The last gear in a stair-climbing truck's drive turns the shaft of both tracks. It is driven by a hardened pinion with 16 teeth of module 1.25, 20° pressure angle and a profile shift of +0.5, 25 mm wide, at a centre distance of 37.47 mm. The pinion turns at 150 rpm and the shaft should turn at about 56 rpm. The shaft is 20 mm thick with a 6 × 6 × 20 mm parallel key, and circlips hold the gear along it. The case leaves a bore of 57.6 mm diameter and 25.5 mm length, circlips included. Torque is 50 N m in a loaded climb and 96 N m at peak, in both directions, in grease. 1,000 gears are made a year.

The speeds ask for 150 / 56 = 2.7, so the gear has 43 teeth. Without profile shift its tip diameter is 56.25 mm, which clears the case by 0.7 mm all round.

I make it 22 mm wide: with a 1.2 mm circlip on each side it fits the 25.5 mm, and the wider pinion covers it fully. At 96 N m the tooth force is 96 / 0.0269 = 3,570 N. With a form factor of 0.40, the root stress is 3,570 / (22 × 1.25 × 0.40) = 325 MPa, and about 170 MPa in a normal climb. That calls for a hardened gear, so I hob it from 16MnCr5 and case-harden it, to match the pinion.

It is a plain disc without a hub. Between keyway and tooth roots there are still 12 mm of steel. The keyway runs right through the 20 mm bore.

The model, in FreeCAD:

```python
"""Output gear."""

import math
import FreeCAD as App
import Part
from FreeCAD import Vector

KEYWAY = {4: (2.5, 1.8), 5: (3, 2.3), 6: (3.5, 2.8)}  # DIN 6885 depths in shaft and hub
SHAFT_D = 20
SPUR_M = 1.25
GEAR_TEETH = 43
BACKLASH = 0.1
GEAR_Y = (10, 32)


def polar(r, angle):
    a = math.radians(angle)
    return Vector(r * math.cos(a), r * math.sin(a), 0)


def spline(points):
    curve = Part.BSplineCurve()
    curve.interpolate(points)
    return curve.toShape()


def keyed_bore(d, width, length):
    """A hub's bore with its DIN 6885 keyway on the +x side."""
    bore = Part.makeCylinder(d / 2, length)
    key = Part.makeBox(d / 2 + KEYWAY[width][1], width, length, Vector(0, -width / 2, 0))
    return bore.fuse(key).removeSplitter()


def involute(module, teeth, shift=0.0):
    """A 20 degree gear outline with a tooth on +x."""
    pitch_r, pressure = module * teeth / 2, math.radians(20)
    base, tip, root = pitch_r * math.cos(pressure), pitch_r + (1 + shift) * module, pitch_r - (1.25 - shift) * module
    roll = lambda r: math.degrees(math.tan(math.acos(base / r)) - math.acos(base / r))
    half = lambda r: 90 / teeth + math.degrees((shift * module * math.tan(pressure) - BACKLASH / 2) / pitch_r) + roll(pitch_r) - roll(max(r, base))
    radii = [root + (tip - root) * k / 5 for k in range(6)]
    edges = []
    for a in [360 * k / teeth for k in range(teeth)]:
        edges += [
            spline([polar(r, a - half(r)) for r in radii]),
            Part.LineSegment(polar(tip, a - half(tip)), polar(tip, a + half(tip))).toShape(),
            spline([polar(r, a + half(r)) for r in radii[::-1]]),
            Part.LineSegment(polar(root, a + half(root)), polar(root, a + 360 / teeth - half(root))).toShape(),
        ]
    return Part.Face(Part.Wire(edges))


width = GEAR_Y[1] - GEAR_Y[0]
gear = involute(SPUR_M, GEAR_TEETH).extrude(Vector(0, 0, width))
gear = gear.cut(keyed_bore(SHAFT_D, 6, width))

result = gear
Part.show(result)
```
